At each end of a delta robot's rods a replaceable socket rides on a ground 12 mm steel ball. It fits a 15 mm bore, 7.6 mm deep, in an aluminium rod end; the bore's mouth is level with the ball's centre, and an M5 screw through its back pushes a worn socket out. Springs hold the joint shut with 166 N along the bore's axis, falling to about 90 N where the rods stand most askew, and nothing else does. The ball's 5.4 mm neck tilts 48 degrees every way. In a crash along the rod, square to that axis, the ball must climb out at roughly three times the springs' pull. No lubricant is allowed over the goods. Yearly need: 1,800.

Acetal runs dry on ground steel and turns quickly from rod. The ball bears on about 74 mm² of projected area, so 166 N gives 2.2 MPa.

A full hemisphere would not let the ball out sideways. The spherical socket, 12.12 mm across, therefore stops 30 degrees below the ball's middle and runs out in a cone that leans 30 degrees. Without friction 17 degrees would do: a sideways force would lift the ball out at 1/tan 17° = 3.3 times the pull, about 540 N. But dry acetal on steel has a friction of about 0.2, or 11.3 degrees, which makes it 1/tan 5.7° = 10 times, about 1,660 N: such a cup would let go in a crash at three times the force it should. At 30 degrees the ball climbs out at 1/tan 18.7° = 3.0 times the pull, about 490 N. This leaves the cup's wall 0.5 mm thick at the bore's mouth, where the aluminium backs it. A ball that is already turning gets little help from friction, so sideways loads at work must stay below 1/tan 30° = 1.73 times the pull. With the controller's present limits they don't. The springs draw the two balls of a pair together along the line between them, which at the greatest skew stands 48 degrees off the cups' axes: that alone loads the platform's balls sideways with tan 48° = 1.11 times the pull, and leaves 0.62 × 90 = 56 N for a rod's load. The platform's inertia force, which may reach 80 N there, can put about 80 N on one rod, before any weight. So the controller's programmer is asked for lower limits before these cups run: each rod's load, weight and tilting moments included, must stay below 1.73 less the tangent of the skew, times the pull at that skew. This slows the robot most at the rim of its work zone. Beyond the ball's middle the mouth opens at 30 degrees to clear the tilting neck.

The outside is 15.05 mm for a light press. A 17 mm rim, 1.2 mm thick, stops it at the bore's mouth. The floor stays closed, 1.5 mm thick, because the jacking screw needs something to push on. Seat and socket are turned in one chucking, which keeps them concentric.

CAD program (CadQuery, mm):

```python
"""Bearing cup."""

from math import cos, radians, sin, tan
import cadquery as cq

LEAD = 0.5  # lead-in chamfer
PRESS = 0.05  # acetal in aluminium
BALL_D = 12
CUP_D, CUP_DEPTH, CUP_PLAY = 15, 7.6, 0.12
CUP_FLAT, CUP_FLOOR = 4, 1.5  # the floor is closed, for the jacking screw to push on
CUP_RIM_D, CUP_RIM = 17, 1.2
CUP_CAM, CUP_MOUTH = 30, 30  # degrees off the cup's axis, up to the ball's middle and beyond it


def polar(r, angle):
    return r * cos(radians(angle)), r * sin(radians(angle))


def cup_section():
    r = (CUP_D + PRESS) / 2
    return [(CUP_RIM_D / 2, CUP_RIM), (CUP_RIM_D / 2, 0), (r, 0), (r, LEAD - CUP_DEPTH), (r - LEAD, -CUP_DEPTH)]


def cup_mouth():
    """From the rim down to where the cone meets the socket's sphere."""
    r = (BALL_D + CUP_PLAY) / 2
    middle = r / cos(radians(CUP_CAM))
    return [(middle + CUP_RIM * tan(radians(CUP_MOUTH)), CUP_RIM), polar(r, -CUP_CAM)]


mouth, r = cup_mouth(), (BALL_D + CUP_PLAY) / 2
socket = (
    cq.Workplane("XZ")
    .moveTo(0, CUP_RIM)
    .lineTo(*mouth[0])
    .lineTo(*mouth[1])
    .threePointArc(polar(r, -(90 + CUP_CAM) / 2), (0, -r))
    .close()
    .revolve(360, (0, 0, 0), (0, 1, 0))
)
flat = cq.Workplane("XY").circle(CUP_FLAT / 2).extrude(-(CUP_DEPTH - CUP_FLOOR))

cup = (
    cq.Workplane("XZ")
    .polyline([(0, CUP_RIM), *cup_section(), (0, -CUP_DEPTH)])
    .close()
    .revolve(360, (0, 0, 0), (0, 1, 0))
    .cut(socket)
    .cut(flat)
)

result = cup
```
